- Job: carry a pump's tube track up and down, driven by a crank.
- Datum: rotor axis, track shut, y up, x to the right.
- Guide: a plastic channel 38.08 wide from y -62 to 20. The room in depth is 4.25 mm.
- Travel: 23 mm upward.
- A rotor shaft of 12 passes through, fixed on the axis.
- Crank: centre (0, -40), radius 11.7, pin 5 across. The pin starts at (2.0, -51.5) and swings 200 degrees, by way of the bottom and the left side.
- Track: two 3.5 screws at (±13.5, 36). A setting pin of 6 at (0.8, 38.45) turns to move the track 0.8 up or down, with the screws slack. Two ribs of the track, 38.03 apart, straddle the link's long edges from y 21.5 to 43, and keep the track centred and square.
- The tube pushes the track up with 150 N.
- Liquid may run in from a burst tube. 1,200 a year.

This is a flat link with accurate edges, so I laser-cut it from 4 mm stainless 304. A stamping tool would not pay at 1,200 a year. The long edges are then ground in a stack to 38.00, which leaves 0.08 mm of play in the channel and 0.03 between the track's ribs. When shut, it has 82 mm of guide and can lean by only 0.06 degrees.

An upright slot, 13.2 wide, clears the shaft over the full lift. A level slot, 5.2 high, takes the crank pin. The pin moves between x -11.7 and 2.0, and the slot leaves it 0.6 mm at each end, so the crank never jams there.

Below that slot 13.9 mm of steel remains. With 150 N in the middle of a 20 mm span it bends with 750 N mm, about 6 MPa.

The setting pin's eye is reamed to 6.1. The screw holes are slots, 0.8 longer up and down, so the track can move while it is set.

The model, in CadQuery:

```python
"""Bed slide."""

import math
import cadquery as cq

SLIDE_T = 4
SEAT_D = 12
BED_LIFT, OVER_CENTRE = 23, 10
CRANK_R = 11.7
CRANK_PIN = 5
CAM_MODULE, CAM_TEETH = 2, 20
CAM_Y = -CAM_MODULE * CAM_TEETH
PIN_X, PIN_Y = CRANK_R * math.sin(math.radians(OVER_CENTRE)), CAM_Y - CRANK_R * math.cos(math.radians(OVER_CENTRE))
SLIDE_W = 38
SLIDE_TOP = 45
SLIDE_FOOT = -68
BED_SCREW_AT = [(-13.5, 36), (13.5, 36)]
ECCENTRIC = 0.8
ECCENTRIC_Y = 38.45
ECCENTRIC_EYE = 6.1

width = SLIDE_W

shaft, pin = SEAT_D + 1.2, CRANK_PIN + 0.2
result = (
    cq.Workplane("XY")
    .moveTo(0, (SLIDE_FOOT + SLIDE_TOP) / 2)
    .rect(width, SLIDE_TOP - SLIDE_FOOT)
    .extrude(SLIDE_T)
    .edges("|Z")
    .fillet(2)
    .faces(">Z")
    .workplane(origin=(0, 0, SLIDE_T))
    .pushPoints([(0, -BED_LIFT / 2)])
    .slot2D(BED_LIFT + shaft, shaft, 90)
    .pushPoints([((PIN_X - CRANK_R) / 2, PIN_Y)])  # the crank pin stays clear of both ends
    .slot2D(CRANK_R + PIN_X + 1 + pin, pin)
    .pushPoints(BED_SCREW_AT)
    .slot2D(2 * ECCENTRIC + SLIDE_T, SLIDE_T, 90)
    .pushPoints([(ECCENTRIC, ECCENTRIC_Y)])
    .circle(ECCENTRIC_EYE / 2)
    .cutThruAll()
)
```
